Where a motor's power lead enters its aluminium frame, this part seals the outlet to IP65 at about 90 °C. The datum is the outlet cap's screw on the frame's flat, x rearward, y up. The cap's 5.6 mm boss stands on the flat, and its rim stops 1.2 mm above it. The cap spans x = -5.5 to 11 and y = -18.3 to 6.75; a second screw's 5.6 mm foot at (7.9, -15.2) stays outside the seal. Three 1.2 mm cores pass a slot 4 x 6.2 mm at (7.1, -1.4) through a 3 mm wall. The lead leaves along x, 3.9 mm high at y = -1.4, in a 5.6 mm ferrule under a 6.8 mm arch. The ferrule's flange, 8.6 mm wide and 5.8 mm high, stands at x = 8.8 to 9.6, 1 mm above the flat, and the pad must clear it. An earth lug with a 5.5 mm eye must touch bare metal at (-0.25, -13.3), its barrel pointing 70 degrees from x. Yearly need: 50,000.

This part has two leaks to close, under the cap and round the ferrule, and it has to keep the cores from chafing on the edge of the wall slot. One NBR moulding does all three. It can't close the way down the cap's screw, or the gap between lead and ferrule: IP65 also needs a 3 x 1 mm O-ring under the screw's head and a glued boot over the ferrule's end.

Its pad is 1.5 mm thick, and the cap's rim squeezes it by 0.3 mm. The hole for the boss lets the cap stop on metal, so the screw can't crush the rubber.

A collar 3 mm long lines the slot with 0.8 mm of rubber. It leaves a 4.6 mm wide way for the three cores, which take 3.8 mm with small gaps. The slot's oblong shape also keeps the grommet from turning.

The bush has a 5.4 mm bore, stretched over the 5.6 mm ferrule, and is 7.2 mm outside, so the arch presses it by 0.2 mm over its top and sides. A keyhole-shaped window in the pad lets the earth lug lie on the frame, inside the seal. By itself, the window would leave only 0.2 mm of rubber beside the boss's hole, which would tear as the part leaves the mould. So a cut 2 mm wide joins the two where they are closest, and the rubber on either side of it is at least 0.67 mm wide. Both openings lie inside the seal, so this opens no leak.

The model, in CadQuery:

```python
"""Power grommet."""

from math import cos, radians, sin, tan
import cadquery as cq

SQUARE = 60
SHUT_OFF = 3  # the lean of the bush's flanks, in degrees, to match the cap's arch
POWER_OUTLET = dict(at=44.5, up=0, face=SQUARE / 2, width=13.5, height=8.5, lead=3.9, lead_d=5)
POWER_OUTLET |= dict(pad=1.5, pad_width=14, rim=1.2, seat=9, screw=12, side=-1.4, hole=(7.1, 4, 6.2))
CAP_FRONT = 5.5
CAP_R = 3
CAP_WALL = 1.3
CAP_TAIL = 11
CAP_TAIL_W = 12.3
CAP_BOSS_D = 5.6
COLLAR_WALL, COLLAR_L, PAD_RIM, PAD_R = 0.8, 3, 0.2, 1.5
PAD_FRONT, PAD_REAR = -CAP_FRONT - PAD_RIM, CAP_TAIL + PAD_RIM
BUSH_FROM = 9.6
BUSH_TO = 11.6
BUSH_D = 7.2
BUSH_GRIP = 0.1
FERRULE_FLANGE = (8.6, 5.8, 0.8)
FERRULE_L = 7.5
FERRULE_T = 0.3
APRON_REACH = 18.3
APRON_ROOM_TO = 3.7
EARTH_SPOT = (-0.25, -13.3)
LUG_ANGLE = 70
LUG_L = 9
LUG_WINDOW = (6.6, 3.4)
WINDOW_CUT_W = 2


def lean(height, angle):
    return height * tan(radians(angle))


def bush_arch(outlet):
    """The section of an outlet's bush: round over the lead, with flanks that lean out toward the motor."""
    side, lead, radius = outlet["side"], outlet["lead"], BUSH_D / 2
    half, rise = radius * cos(radians(SHUT_OFF)), radius * sin(radians(SHUT_OFF))
    foot = half + lean(lead + rise, SHUT_OFF)
    return (
        cq.Workplane("YZ", origin=(BUSH_FROM, 0, 0))
        .moveTo(side - half, lead + rise)
        .lineTo(side - foot, 0)
        .lineTo(side + foot, 0)
        .lineTo(side + half, lead + rise)
        .threePointArc((side, lead + radius), (side - half, lead + rise))
        .close()
    )


def wire_way(outlet, inset=0):
    """The way for an outlet's cores through the wall."""
    x, length, width = outlet["hole"]
    way = cq.Workplane("XY").center(x, outlet["side"])
    if width > length:
        return way.slot2D(width - 2 * inset, length - 2 * inset, 90)
    return way.circle(length / 2 - inset)


def outlet_grommet(outlet, lower_corners):
    """A pad under the cap's rim, a collar that lines the way through the wall and clocks the outlet, and a bush stretched over the ferrule."""
    top, side, lead, pad = outlet["pad_width"] / 2, outlet["side"], outlet["lead"], outlet["pad"]
    width, height, _ = FERRULE_FLANGE
    corners = [(PAD_REAR, top, PAD_R), (PAD_FRONT, top, PAD_R), *lower_corners]

    body = cq.Workplane("XY").polyline([c[:2] for c in corners]).close().extrude(pad)
    for x, y, radius in corners:
        body = body.edges(cq.selectors.NearestToPointSelector((x, y, pad / 2))).fillet(radius)

    boss = cq.Workplane("XY").circle(CAP_BOSS_D / 2).extrude(pad)
    ferrule = cq.Workplane("YZ", origin=(BUSH_FROM, side, lead))
    barrel = ferrule.circle(outlet["lead_d"] / 2 + FERRULE_T - BUSH_GRIP).extrude(FERRULE_L)
    flange = ferrule.rect(width + PAD_RIM, height + PAD_RIM).extrude(outlet["hole"][0] - BUSH_FROM)
    return (
        body.cut(boss)
        .union(wire_way(outlet).extrude(-COLLAR_L))
        .cut(wire_way(outlet, COLLAR_WALL).extrude(COLLAR_L + pad, both=True))
        .union(bush_arch(outlet).extrude(BUSH_TO - BUSH_FROM))
        .cut(barrel)
        .cut(flange)
    )


far, side, step = -APRON_REACH - PAD_RIM, APRON_ROOM_TO + CAP_WALL, POWER_OUTLET["side"] - CAP_TAIL_W / 2 - PAD_RIM
eye, barrel = LUG_WINDOW
part = outlet_grommet(
    POWER_OUTLET,
    [(PAD_FRONT, far, PAD_R), (side, far, PAD_R), (side, step, CAP_R), (PAD_REAR, step, PAD_R)],
)

# The earth lug lies on the bare frame
lug = cq.Workplane("XY", origin=(*EARTH_SPOT, 0)).transformed(rotate=(0, 0, LUG_ANGLE))
part = part.cut(lug.circle(eye / 2).extrude(POWER_OUTLET["pad"]))
part = part.cut(lug.center((LUG_L + barrel) / 2, 0).slot2D(LUG_L + barrel, barrel).extrude(POWER_OUTLET["pad"]))

# A cut joins the window's end to the boss's hole: the 0.2 of rubber between them would tear in moulding
window_end = lug.plane.toWorldCoords((LUG_L + barrel / 2, 0, 0))
window_cut = (
    cq.Workplane(cq.Plane(origin=(0, 0, 0), xDir=window_end, normal=(0, 0, 1)))
    .center(window_end.Length / 2, 0)
    .rect(window_end.Length, WINDOW_CUT_W)
    .extrude(POWER_OUTLET["pad"])
)

result = part.cut(window_cut)
```
